- Fan-end shield of a crane's brake motor: bears the rotor and carries the fixed brake lining.
- Stations in mm from the stator housing, toward the fan.
- Housing: recess 136 x 3; M6 tie screws on radius 79.5, at 45°.
- Rotor: thrust bearing 51105 at 29 to 40, roller bearing NU204 at 47 to 61, seal 20 x 47 x 7 at 64 to 71. Thrust up to 190 N, the rotor's magnetic pull in running; the spring's 35 N is part of it.
- Lining: 20° cone, 14 long from 58, inner radius 58 there. Torque 1.9 N m.
- Flywheel fan: rim from 57, hub from 81; both come 8 nearer as the lining wears.
- Winding: radius 57.4, up to 25.4.
- Terminal box: seat 24 x 58 at 14.5, 85 from the axis, M4 screws 47 apart, 12 mm lead tube.
- Cowl: ribs on radius 85.2 from 33; four hooks catch at 19.5.
- Cooling air inside radius 90. IP54; 1,500 a year.

The brake only grips evenly if its cone runs true to the rotor. Cone and roller bearing seat are therefore cut in one chucking.

The cone stands out from the shield like a collar, and bearing and seal sit inside it, so the brake adds little length. It ends at 72, which leaves 81 - 8 - 72 = 1 mm to the flywheel's hub once the lining is worn. Outside the cone the shield's face lies at 46, short of the rim's nearest place at 57 - 8 = 49.

A 6 mm web joins hub and shell. The thrust bearing has its own seat on the rotor's side.

Aluminium keeps the motor's far end light and leads heat to the fins. I pour it into a steel die without pressure, since the tie-screw lugs, 13.5 mm thick, tend to turn porous in pressure casting.

Four slides shape the outside. The fins reach a radius of about 89 and step down to 85 to seat the cowl, and the lugs run on into catches for its hooks. A flat pad on each side can take the terminal box; only one is drilled for leads.

The part in FreeCAD (millimetres):

```python
"""Brake shield."""

import math
import FreeCAD as App
import Part
from FreeCAD import Vector

SLIP = 0.04  # play of a spigot or keyed seat, off the shaft
EDGE = 0.5  # the usual chamfer
M6_CLEAR = 6.6
BLEND = 8
NU204 = (20, 47, 14)
B51105 = (25, 42, 11)
GROOVE_47 = (49.5, 1.85)
BARREL_BORE_R = 64.5
LUG_R = 87
STATOR_AT = 59
STATOR_L = 60
HOUSING_R = 71
REGISTER_R = 68
FIN_R, FIN_PITCH, FIN_T, FIN_DRAFT, FIN_FILLET = 89, 22.5, 3.6, 2.2, 1.5
TIE_R = 79.5
TIE_LUG_L = 15
FIN_GAP = 1.5
REGISTER_L = 2.5
SHIELD_AT = STATOR_AT + STATOR_L
SHIELD_FIN_STEP, SHIELD_L, SHIELD_END_R, COWL_SEAT_R, SPOT_FACE_D = 32, 46, 65.5, 85, 11
LUG_FROM, CATCH_Z, CATCH_X, CATCH_Y, CATCH_FIN = 40, (19.5, 30), (31, 45), 67, (38, 6)  # degrees; the catch's ends, its neck's sides, its underside; its fin's place and thickness
TOP_BOSS_D, TOP_BOSS_H, LUG_FILLET = 11, 2, 1
BEARING_HUB_R = 29
SHIELD_WEB = 6
CONE_BORE_R = 50
BOX_PAD_X, BOX_PAD_AT, BOX_PAD, BOX_PAD_CORNERS, BOX_PAD_SCREWS, LEAD_HOLE_Y = 85, 14.5, (24, 58), (6, 15), 47, 11.5
PAD_WELL, PAD_WELL_D, PAD_THREAD = (15, 37, 7), 10, 13
THRUST_AT = 148
REAR_BEARING_AT = 166
GREASE_GROOVE = (46, 30, 36)
THRUST_FLANGE = 6
LINING_AT, LINING_L, LINING_R, LINING_T, BRAKE_CONE = 177, 14, 62, 4, 20
LEAD_HOLE_D = 12
X, Y, Z = Vector(1, 0, 0), Vector(0, 1, 0), Vector(0, 0, 1)


def tan(degrees):
    return math.tan(math.radians(degrees))


def polar(r, degrees):
    return r * math.cos(math.radians(degrees)), r * math.sin(math.radians(degrees))


def outline(*corners):
    """A closed wire in XY through corners (u, v) or (u, v, radius)."""
    points = [Vector(c[0], c[1], 0) for c in corners]
    turns = []
    for i, point in enumerate(points):
        radius = corners[i][2] if len(corners[i]) == 3 else 0
        if not radius:
            turns.append((point,))
            continue
        back = (points[i - 1] - point).normalize()
        ahead = (points[(i + 1) % len(points)] - point).normalize()
        half = back.getAngle(ahead) / 2
        middle = (back + ahead).normalize()
        reach = radius / math.tan(half)
        turns.append((point + back * reach, point + middle * (radius / math.sin(half) - radius), point + ahead * reach))
    edges = []
    for turn, following in zip(turns, turns[1:] + turns[:1]):
        if len(turn) == 3:
            edges.append(Part.Arc(*turn).toShape())
        edges.append(Part.LineSegment(turn[-1], following[0]).toShape())
    return Part.Wire(edges)


def round_piece(*corners):
    """A round piece, from its half section (r, z)."""
    upright = App.Placement(Vector(0, 0, 0), App.Rotation(X, 90))
    section = Part.Face(outline(*corners).transformed(upright.toMatrix()))
    return section.revolve(Vector(0, 0, 0), Z, 360)


def drafted(y, z, radii, *ends):
    """A block along x between ends (x, growth); its section spans y and z, with radii at the lower and upper corners."""
    (left, right), (bottom, top) = y, z
    wires = []
    for x, grown in ends:
        low, high = (radius + grown if radius else 0 for radius in radii)
        wire = outline((left - grown, bottom - grown, low), (right + grown, bottom - grown, low),
                       (right + grown, top + grown, high), (left - grown, top + grown, high))
        place = App.Placement(Vector(x, 0, 0), App.Rotation(Vector(1, 1, 1), 120))  # u along y, v along z
        wires.append(wire.transformed(place.toMatrix()))
    return Part.makeLoft(wires, True, True)


def with_mirrored(shape, normal):
    return [shape, shape.mirror(Vector(0, 0, 0), normal)]


def joints(whole, *pieces):
    """The edges at which the pieces of a whole meet."""
    own = []
    for piece in pieces:
        for edge in piece.Edges:
            if not edge.Degenerated:
                box = edge.BoundBox
                box.enlarge(0.01)
                own.append((box, edge))

    def is_own(point):
        return any(box.isInside(point) and edge.distToShape(Part.Vertex(point))[0] < 1e-3 for box, edge in own)

    return [e for e in whole.Edges
            if not e.Degenerated and not is_own(e.valueAt((e.FirstParameter + e.LastParameter) / 2))]


def fins(offsets, tip_r, root_r, sides=range(4), thick=FIN_T):
    """Cooling fins: parallel ones on each of the motor's four sides, whose round tips end on a circle."""
    solids = []
    for u in offsets:
        root, tip = math.sqrt(root_r**2 - u**2), math.sqrt(tip_r**2 - u**2)
        foot = thick / 2 + (tip - root) * tan(FIN_DRAFT)
        section = Part.Face(outline((root, u - foot), (tip, u - thick / 2, 0.4 * thick), (tip, u + thick / 2, 0.4 * thick), (root, u + foot)))
        fin = section.translated(Vector(0, 0, -BLEND)).extrude(Vector(0, 0, SHIELD_L + BLEND))
        for side in sides:
            solids.append(fin.rotated(Vector(0, 0, 0), Z, 90 * side))
    return solids


def drawn_within(section, *rim):
    """A section drawn along z and cut to a round rim (r, z), whose cones give its ends draft toward the die's slides."""
    height = rim[-1][1]
    body = Part.Face(section).translated(Vector(0, 0, -height)).extrude(Vector(0, 0, 2 * height))
    return body.common(round_piece((0, rim[0][1]), *rim, (0, height)))


def shield_profiles():
    """The shield's turned faces: register, the lining's cone, and its bore from the rotor's side and from the fan's"""
    register, seat, washer = REGISTER_R - SLIP / 2, NU204[1] / 2, B51105[1] / 2 + 0.25  # the thrust washer floats
    floor, bearing, lining = THRUST_AT + B51105[2] - SHIELD_AT, REAR_BEARING_AT - SHIELD_AT, LINING_AT - SHIELD_AT
    cone, end, hub = LINING_R - LINING_T, lining + LINING_L, THRUST_AT - THRUST_FLANGE - SHIELD_AT
    return ([(register - EDGE, -REGISTER_L), (register, EDGE - REGISTER_L), (register, 0), (HOUSING_R - 1, 0), (HOUSING_R - 1, FIN_GAP, EDGE)],
            [(cone - LINING_L * tan(BRAKE_CONE), end), (cone, lining), (cone + EDGE, lining), (LINING_R - 1, SHIELD_L + 3)],
            [(washer + EDGE, hub), (washer, hub + 1), (washer, floor), (15, floor)],
            [(seat + EDGE, end), (seat, end - 1), (seat, bearing), (20, bearing), (20, bearing - 1.5), (15, bearing - 1.5)])


def box_pad(root):
    """The pad that carries the terminal box, which is rounder on the fan's side."""
    height, width = BOX_PAD
    return drafted((-width / 2, width / 2), (BOX_PAD_AT - height / 2, BOX_PAD_AT + height / 2), BOX_PAD_CORNERS,
                   (BOX_PAD_X + BLEND, -BLEND * tan(FIN_DRAFT)), (root, (BOX_PAD_X - root) * tan(FIN_DRAFT)))


def shield_corner():
    """A lug for a tie screw, which runs on into a catch for the cowl's hook."""
    (step, end), (near, far), seat, root = CATCH_Z, CATCH_X, TIE_LUG_L + 2, BARREL_BORE_R - 2
    section = outline(polar(root, LUG_FROM), (*polar(LUG_R - 1.5, LUG_FROM), 5), polar(FIN_R + 2, 57), (near, FIN_R + 1), (near - 1.5, root - BLEND))
    corner = drawn_within(section, (LUG_R - 1, -BLEND / 2), (LUG_R - 1, step, FIN_FILLET), (FIN_R - EDGE, step + EDGE, EDGE), (FIN_R - 1, end, 1), (root - 3, end + 1.5))
    # for the screw's head
    room = drafted((0, CATCH_Y), (seat, SHIELD_L), (0, 0), (far, 0), (2 * far, far * tan(FIN_DRAFT)))
    return corner.cut(room.makeFillet(2, room.Edges))


def shield_body():
    """The brake shield without its bore and holes."""
    register, cone, ((_, hub), *_), _ = shield_profiles()
    end, web, root = cone[0][1], REAR_BEARING_AT - SHIELD_AT, cone[1][0]
    core = round_piece((0, -BLEND), (HOUSING_R + 0.2, -BLEND), (HOUSING_R - 0.5, SHIELD_FIN_STEP - 2, 25), (SHIELD_END_R, SHIELD_L), (0, SHIELD_L))
    ribs = fins([-FIN_PITCH, 0, FIN_PITCH], FIN_R, root)
    ribs += fins([-2 * FIN_PITCH, 2 * FIN_PITCH], FIN_R, root, sides=(0, 2))
    ribs += fins([-CATCH_FIN[0], CATCH_FIN[0]], COWL_SEAT_R - 2, root, sides=(1, 3), thick=CATCH_FIN[1])
    whole = core.fuse(ribs).removeSplitter()
    shield = whole.makeFillet(FIN_FILLET, [e for e in joints(whole, core, *ribs) if e.BoundBox.ZLength > 1])

    # a pad for the terminal box on either side
    pads = with_mirrored(box_pad(root), X)
    whole = shield.fuse(pads)
    shield = whole.makeFillet(FIN_FILLET - 0.1, joints(whole, shield, *pads))

    corners = [corner for half in with_mirrored(shield_corner(), X) for corner in with_mirrored(half, Y)]
    whole = shield.fuse(corners)
    shield = whole.makeFillet(LUG_FILLET, joints(whole, shield, *corners))

    top = HOUSING_R + TOP_BOSS_H
    boss = Part.makeCone(TOP_BOSS_D / 2 + EDGE, TOP_BOSS_D / 2, 3 * TOP_BOSS_H, Vector(FIN_PITCH / 2, top - 3 * TOP_BOSS_H, BOX_PAD_AT), Y)
    boss = boss.makeFillet(EDGE, [e for e in boss.Edges if e.CenterOfMass.y > top - 0.1])
    whole = shield.fuse(boss)
    shield = whole.makeFillet(LUG_FILLET, joints(whole, shield, boss))
    shield = shield.cut(Part.makeBox(200, 200, 20, Vector(-100, -100, FIN_GAP - 20)))

    # the fins step down to seat a cowl
    cowl = round_piece((FIN_R + 1, SHIELD_FIN_STEP - 1), (COWL_SEAT_R, SHIELD_FIN_STEP + 1), (COWL_SEAT_R, SHIELD_L - 1.5, 2), (root, SHIELD_L), (FIN_R + 1, SHIELD_L + 1))
    shield = shield.cut(cowl.rotated(Vector(0, 0, 0), Z, 7))  # its seam falls between two fins
    shield = shield.fuse(round_piece((0, -REGISTER_L), *register, (HOUSING_R - 0.2, FIN_GAP), (SHIELD_END_R - 0.5, SHIELD_L - 1), *cone[::-1], (0, end)))

    # the fins behind a pad are level with it
    width = BOX_PAD[1] + 2
    level = Part.makeBox(BLEND + 1, width, 2 * SHIELD_L, Vector(BOX_PAD_X, -width / 2, BOX_PAD_AT - SHIELD_L))
    shield = shield.cut(with_mirrored(level, X)).removeSplitter()

    height, width, radius = PAD_WELL
    well = drafted((-width / 2, width / 2), (BOX_PAD_AT - height / 2, BOX_PAD_AT + height / 2), (radius, radius),
                   (BOX_PAD_X, 0), (BOX_PAD_X - PAD_WELL_D, -PAD_WELL_D * tan(FIN_DRAFT)))
    well = well.makeFillet(FIN_FILLET, [e for e in well.Edges if e.CenterOfMass.x < BOX_PAD_X - PAD_WELL_D + 1])
    shield = shield.cut(with_mirrored(well, X))

    # the room for the winding, and the hollow in the brake cone
    floor = web - SHIELD_WEB
    shield = shield.cut(round_piece((0, -REGISTER_L), (BARREL_BORE_R + 1.1, -REGISTER_L), (BARREL_BORE_R, SHIELD_FIN_STEP - 3, 12), (root - 1, floor, 5), (BEARING_HUB_R, floor, 3),
                                    (BEARING_HUB_R - 1, hub), (0, hub)))
    return shield.cut(round_piece((BEARING_HUB_R + 1, end), (BEARING_HUB_R + 2, web, 3), (CONE_BORE_R - 1, web, 3), (CONE_BORE_R, end)))


_, _, front, back = shield_profiles()
shield = shield_body()
shield = shield.cut(round_piece((0, front[0][1]), *front, *back[::-1], (0, back[0][1])))
shield = shield.cut(Part.makeCylinder(GROOVE_47[0] / 2, GROOVE_47[1], Vector(0, 0, REAR_BEARING_AT + NU204[2] - SHIELD_AT)))
shield = shield.cut(Part.makeCylinder(GREASE_GROOVE[0] / 2, GREASE_GROOVE[2] - GREASE_GROOVE[1], Vector(0, 0, GREASE_GROOVE[1])))
for angle in (45, 135, 225, 315):
    x, y = polar(TIE_R, angle)
    shield = shield.cut(Part.makeCylinder(M6_CLEAR / 2, TIE_LUG_L + 3, Vector(x, y, 0)))
    shield = shield.cut(Part.makeCylinder(SPOT_FACE_D / 2, 3, Vector(x, y, TIE_LUG_L)))
for way in (1, -1):
    for y in (-BOX_PAD_SCREWS / 2, BOX_PAD_SCREWS / 2):
        shield = shield.cut(Part.makeCylinder(2, PAD_THREAD, Vector(way * BOX_PAD_X, y, BOX_PAD_AT), Vector(-way, 0, 0)))  # M4
# the box's side is drilled for the leads and tapped for the earth screw
shield = shield.cut(Part.makeCylinder(LEAD_HOLE_D / 2, 3 * PAD_WELL_D, Vector(-BOX_PAD_X, LEAD_HOLE_Y, BOX_PAD_AT), X))
shield = shield.cut(Part.makeCylinder(2, 3 * PAD_WELL_D, Vector(-BOX_PAD_X, -LEAD_HOLE_Y, BOX_PAD_AT), X))

result = shield
Part.show(result)
```
